Four uprights tie a robot's floor plate to the deck that carries its lamp tower. They stand at the corners of a 290 × 580 mm rectangle. From the floor plate's top face, the deck's underside is 297 mm up; both plates have 9 mm holes on each upright's axis. A shelf's folded tab, threaded M4, meets the inner face at 144 mm, and a sheet skirt is attached to the outer face at 85 and 251 mm, over a 3 mm shim taped to the upright. A 100 N sideways shove on the tower puts about 240 N of pull or push into each. The yearly need is 800, and the skirts come off often for repairs.

Slotted 30 × 30 aluminium profile suits this better than a machined bar: sawing gives the length, and the slots hold nuts for the skirt screws. Those nuts slide, so the skirt's holes needn't match drilled threads. They go in at the post's ends, before floor plate and deck shut these; a worn one is later pushed aside in its slot and replaced by an M4 hammer nut for slot 8, which turns in through the slot's mouth once the skirt is off and the shim peeled away; the shim is then taped back.

Each post is cut to 297 mm, which sets the deck's height, so all four must be sawn to one stop. The 6.8 mm core bore is the tapping size for M8, and both ends are tapped 20 mm deep. A pull of 240 N on an M8 screw's 36.6 mm² is under 7 MPa.

At 144 mm a 4.5 mm hole runs right through from the outer to the inner face. An M4 screw passes along it into the shelf's tab, with its head down in the outer slot, clear of the skirt.

The model, in build123d:

```python
"""Post."""

from build123d import *

SIDE_SCREW_Z = 240
FLOOR_Z, FLOOR_T = 90, 6
DECK_Z = 393
POST_W = 30
POST_SLOT = 8.2
POST_LIP = 2.2
POST_CORE = 12
POST_BORE = 6.8
FLOOR_TOP = FLOOR_Z + FLOOR_T
CLEAR = {3: 3.4, 4: 4.5, 5: 5.5, 6: 6.6, 8: 9}
STANDING = (Align.CENTER, Align.CENTER, Align.MIN)
CUT = Mode.SUBTRACT


def rounds(d, z0, z1, at=((0, 0),), plane=Plane.XY, mode=Mode.ADD):
    with Locations(*[plane.location * Pos(x, y, z0) for x, y in at]):
        Cylinder(d / 2, z1 - z0, align=STANDING, mode=mode)


def holes(d, z0, z1, at=((0, 0),), plane=Plane.XY):
    rounds(d, z0, z1, at, plane, CUT)


def post_section():
    lip, core = POST_W / 2 - POST_LIP, POST_CORE / 2
    half_slot = [(POST_SLOT / 2, POST_W / 2), (POST_SLOT / 2, lip), (8.2, lip), (8.2, 10.6), (3.6, core)]
    with BuildSketch(mode=Mode.PRIVATE) as section:
        RectangleRounded(POST_W, POST_W, 2)
        with PolarLocations(0, 4):
            Polygon(*half_slot, *[(-x, y) for x, y in reversed(half_slot)], align=None, mode=CUT)
        Circle(POST_BORE / 2, mode=CUT)
    return section.sketch


POST_L, POST_THREAD = DECK_Z - FLOOR_TOP, 20

with BuildPart() as part:
    extrude(post_section(), POST_L)
    holes(8, 0, POST_THREAD)
    holes(8, POST_L - POST_THREAD, POST_L)
    holes(CLEAR[4], -POST_W / 2, POST_W / 2, [(0, SIDE_SCREW_Z - FLOOR_TOP)], Plane.XZ)

result = part.part
```
